- Connects a tilt cylinder's rod to a fixed 20 mm pin, 60 a year.
- Datum: the pin's axis and the bearing's mid-plane.
- Bearing: bought spherical plain bearing, 20 × 35 mm, with a 12 mm wide outer ring and a 16 mm wide ball. It needs grease through its outer ring, from an M6 nipple with 5 mm of thread.
- On one side the pin has a 24 mm shoulder against the ball, and a 28 mm collar from 13 mm off the mid-plane. On the other side a washer, 30 mm wide and 2.5 mm thick, retains the ball.
- The rod's end piece is welded on. It has a 16 mm stub with a centring pin of 5.9 mm, 3 mm long.
- Force 11.3 kN along the rod; the eye may tilt slightly on the ball.
- Outdoor use.

The eye is a turned S355 ring, since it is welded to the rod's end piece. It is 54 mm outside and 22 mm wide. The wall outside the bearing is 9.5 mm, enough for the nipple's 5 mm of thread and for a 3 mm deep hole that centres the end piece.

The bearing is pressed into a 34.97 mm seat from one side against a lip, which sets it in the middle of the width. The lip's bore is 32 mm and leaves 4 mm all round the pin's 24 mm shoulder, so the eye can tilt. On the open side the seat runs on to the face, and the 30 mm washer sits down inside it. Half the width is 11 mm, which keeps the ring 2 mm off the 28 mm collar.

The grease hole enters 65 degrees round from the end piece, away from the weld. Both rims have 1 mm chamfers.

The model, in CadQuery:

```python
"""Rod eye."""

import math

import cadquery as cq

EYE_BEARING_W = 12
EYE_SEAT = 34.97
EYE_LIP = 32
EYE_W = 22
ROD_EYE_D = 54
STUB_PIN = 6
STUB_IN = 3
NIPPLE_ANGLE = -65

d = ROD_EYE_D
nipple_angle = math.radians(NIPPLE_ANGLE)

way = cq.Vector(math.cos(nipple_angle), math.sin(nipple_angle), 0)

stub_hole = (
    cq.Workplane("YZ", origin=(d / 2 - STUB_IN, 0, 0))
    .circle(STUB_PIN / 2)
    .extrude(2 * STUB_IN)
)
nipple_hole = (
    cq.Workplane(cq.Plane(origin=(0, 0, 0), xDir=(0, 0, 1), normal=way))
    .circle(6 / 2)
    .extrude(d)
)

result = (
    cq.Workplane("XY")
    .circle(d / 2)
    .extrude(EYE_W / 2, both=True)
    .edges("%CIRCLE")
    .chamfer(1)
    .faces(">Z")
    .workplane(origin=(0, 0, 0))
    .cboreHole(EYE_LIP, EYE_SEAT, (EYE_W + EYE_BEARING_W) / 2)
    .cut(stub_hole)
    .cut(nipple_hole)
)
```
